Two of these panels close the left and right of a rainproof transformer case, 711 mm deep. One part must fit both sides. Sizes count from the middle of the lower edge, on the outer face.

- Floor: a rim behind the panel has M6 threads at -277, 0 and 277, 13 mm up.
- Covers, front and rear: they seat 355.5 mm from the middle. Their M6 screws need threads here, 13 mm in from the outer face, at heights of 44, 476 and 908. Above 933 the covers lean inward at 45 degrees and carry the air outlets.
- Hood: its flat underside is 1,077 up and ends 357 from the middle; eaves then fall at 45 degrees. Its skirts hang 0.5 mm outside the panel, from a bend with an inside radius of 2 mm. Its M6 screws need threads at ±220, 1,066 up. The panel carries half its 16 kg.
- Rain from the side must be kept from the outlets under the eaves.
- Plug: a bought snap-in plug for a 19 mm hole sits at -273, 74 mm up.
- 600 a year.

One flat sheet can be wall, cover frame and eave end together. I punch it from 2 mm DC01, bend two flanges and powder-coat it.

The flanges are 26 mm wide, which puts the cover screws in their middle. They stop at 931 mm, because the covers lean inward just above. From 935 mm the sheet stays flat and widens into ears that reach 405 mm from the middle, 49.5 mm past the flanges. These stand beside the outlets and screen them from side rain. A relief 4 mm high and 7 mm deep separates each ear from the bend below it.

The top edge follows the hood, flat and then at 45 degrees, so the hood rests along it. Eight clinch nuts take the cover and hood screws, since the back can't be reached once the case is shut. All screw positions are symmetrical, so half a turn fits the panel to the other side. A 19 mm hole near one lower corner takes a plug.

The part in build123d (millimetres):

```python
"""Side panel. Outer face on y = 0. Return flanges take the cover screws, and the ears close the ends of the eaves."""

from math import radians, tan
from build123d import *

SHEET, SHEET_R = 2, 2  # panels: thickness and inside bend radius
CLEARANCE_HOLE = {6: 8, 8: 9, 10: 11, 12: 13.5}
HEIGHT = 1168
CASE_D = 711
FOOT_H = 89
CASE_H = HEIGHT - FOOT_H
RETURN_W, RETURN_H = 26, 931  # the side panels' flanges behind the covers
RELIEF_W, RELIEF_DEPTH = 4, 7
EAR_X, EAR_Z = 405, RETURN_H + RELIEF_W
PLUG_X = 273
PLUG_Z = 74
PLUG_HOLE = 19
SLOPE = 45  # eaves and vent strips
RIDGE_X = 358
HOOD_GAP = 0.7  # the hood sits on the side panels' edges by its bend radius
SCREW_D = 6
CLINCH_HOLE = 8.7
SCREW_EDGE = 13  # panel screws from the nearest edge
COVER_SCREW_ZS = [44 + 432 * k for k in range(3)]
SIDE_SCREW_XS = (-277, 0, 277)
HOOD_SCREW_X = 220
SIDES = (1, -1)


def beside(path, distance):
    """The corners of a path that runs so far to the left of the given one."""
    points = [Vector(*point) for point in path]
    lefts = [Vector(a.Y - b.Y, b.X - a.X).normalized() for a, b in zip(points, points[1:])]
    return [point + (a + b) * distance / (1 + a.dot(b)) for point, a, b in zip(points, [lefts[0], *lefts], [*lefts, lefts[-1]])]


def bent_section(plane, path, thickness, radius):
    """Section of bent stock. The path runs along one face through the sharp corners, with the metal to its left."""
    near, far = beside(path, 0), beside(path, thickness)
    with BuildSketch(plane) as section:
        Polygon(*near, *reversed(far), align=None)
        for k in range(1, len(path) - 1):
            turns_left = (near[k] - near[k - 1]).cross(near[k + 1] - near[k]).Z > 0
            inside, outside = (far[k], near[k]) if turns_left else (near[k], far[k])
            fillet(section.vertices().sort_by_distance(inside)[0], radius)
            fillet(section.vertices().sort_by_distance(outside)[0], radius + thickness)
    return section.sketch


def tray_section(plane, width, rim):
    """A panel with both edges turned up, centred on the origin."""
    return bent_section(plane, [(-width / 2, rim), (-width / 2, 0), (width / 2, 0), (width / 2, rim)], SHEET, SHEET_R)


def facing(point, way):
    """A place whose z points the given way."""
    return Plane(point, z_dir=way).location


def clinch_holes(rows):
    with Locations(*[seat for row in rows for seat in row]):
        Hole(CLINCH_HOLE / 2, SHEET)


SIDE_NUTS = [
    *[[facing((end * (CASE_D / 2 - SHEET), SCREW_EDGE, z), (-end, 0, 0)) for z in COVER_SCREW_ZS] for end in SIDES],
    [facing((end * HOOD_SCREW_X, SHEET, CASE_H - SCREW_EDGE), (0, 1, 0)) for end in SIDES],
]


def side_gable():
    """Half the outline of a side panel above its return flanges: the ear, then the edge that follows the hood."""
    below = SHEET + HOOD_GAP
    ridge_x, top = RIDGE_X - below * tan(radians(SLOPE / 2)), CASE_H - below
    return [(EAR_X, EAR_Z), (EAR_X, top - (EAR_X - ridge_x) * tan(radians(SLOPE))), (ridge_x, top)]


gable = side_gable()
with BuildPart() as panel:
    extrude(tray_section(Plane.XY, CASE_D, RETURN_W), RETURN_H)
    with BuildSketch(Plane.XZ):
        with Locations((0, RETURN_H + RELIEF_W / 2)):
            Rectangle(CASE_D, RELIEF_W)
            with GridLocations(CASE_D, 0, 2, 1):
                SlotOverall(2 * RELIEF_DEPTH, RELIEF_W, mode=Mode.SUBTRACT)
        Polygon(*gable, *[(-x, z) for x, z in reversed(gable)], align=None)
    extrude(amount=-SHEET)
    with BuildSketch(Plane.XZ):
        with Locations((-PLUG_X, PLUG_Z)):
            Circle(PLUG_HOLE / 2)
    extrude(amount=-SHEET, mode=Mode.SUBTRACT)
    with BuildSketch(Plane.XZ):
        with Locations(*[(x, SCREW_EDGE) for x in SIDE_SCREW_XS]):
            Circle(CLEARANCE_HOLE[SCREW_D] / 2)
    extrude(amount=-SHEET, mode=Mode.SUBTRACT)
    clinch_holes(SIDE_NUTS)

result = panel.part
```
